- 600 a year, for a battery mower's welded frame.
- This member runs lengthwise and carries one side of the battery cradle and of the electronics tray.
- It fills the 455 mm between the rear face of the front beam and the front face of a 30 mm square cross tube. Its top is flush with both.
- Its centreline lies 150 mm from the machine's middle. The cradle takes the room up to 110 mm, and a swinging crank begins at 172 mm.
- M6 screws enter from above at 50 and 172 mm from the front end for the cradle, and at 270 and 405 mm for the tray. There is no access from below for a spanner.
- Load: 390 N shared by the two cradle points, which is half of a 20 kg pack and cradle in a 4 g jolt. The tray adds little.
- Outdoors, damp.

With 195 N at each cradle point, the reaction at the rear end is 95 N and the largest moment 27 N m. A 30 × 30 × 2 mm tube in S235 sees under 20 MPa, so strength doesn't set its size. The joints do: it matches the cross tube, and its top leaves a flat seat for a 13 mm rivet nut head.

It is sawn square to 455 mm, because both ends butt against flat faces and are welded there. Four 9 mm holes go through the top wall only. Rivet nuts give the M6 threads that the thin wall can't, and need no spanner below. At 30 mm wide it lies between 135 and 165 mm from the middle, clear of cradle and crank.

Two 6 mm holes through the bottom wall, 20 mm from each end, drain it. Its ends are welded shut, so with holes in the top alone, water that seeps in past the rivet nuts would stay there and rust the tube from inside. With a hole near each end, the lower end has one when the mower stands nose up or nose down.

The part in CadQuery (millimetres):

```python
"""Stringer, about the middle of its length and section: x runs from the front end to the rear, z up."""

import cadquery as cq

RIVET_NUT = {6: (9, 13, 15.5, 6.5), 8: (11, 16, 18, 8)}  # hole, head, length, thread
RAIL_W = 30
TUBE = 30
TUBE_WALL = 2
TUBE_R = 3
FRAME_FRONT = -315
CROSS_Y = 185
STRINGER_FRONT, STRINGER_REAR = FRAME_FRONT + RAIL_W, CROSS_Y - TUBE / 2
CRADLE_SCREW_YS = (-235, -113)
TRAY_SCREW_YS = (-15, 120)
DRAIN_D, DRAIN_INSET = 6, 20  # in the bottom wall, so far from each welded end


def tube(length, w, h):
    """A tube along x about the origin."""
    bore = (
        cq.Workplane("XY")
        .box(length, w - 2 * TUBE_WALL, h - 2 * TUBE_WALL)
        .edges("|X")
        .fillet(TUBE_R - TUBE_WALL)
    )
    return cq.Workplane("XY").box(length, w, h).edges("|X").fillet(TUBE_R).cut(bore)


spots = [(y - (STRINGER_FRONT + STRINGER_REAR) / 2, 0) for y in CRADLE_SCREW_YS + TRAY_SCREW_YS]
drains = [(way * ((STRINGER_REAR - STRINGER_FRONT) / 2 - DRAIN_INSET), 0) for way in (-1, 1)]

stringer = (
    tube(STRINGER_REAR - STRINGER_FRONT, TUBE, TUBE)
    # rivet nut holes, up through the top wall
    .copyWorkplane(cq.Workplane("XY"))
    .pushPoints(spots)
    .circle(RIVET_NUT[6][0] / 2)
    .cutBlind(TUBE)
    # drains, down through the bottom wall
    .copyWorkplane(cq.Workplane("XY"))
    .pushPoints(drains)
    .circle(DRAIN_D / 2)
    .cutBlind(-TUBE)
)

result = stringer
```
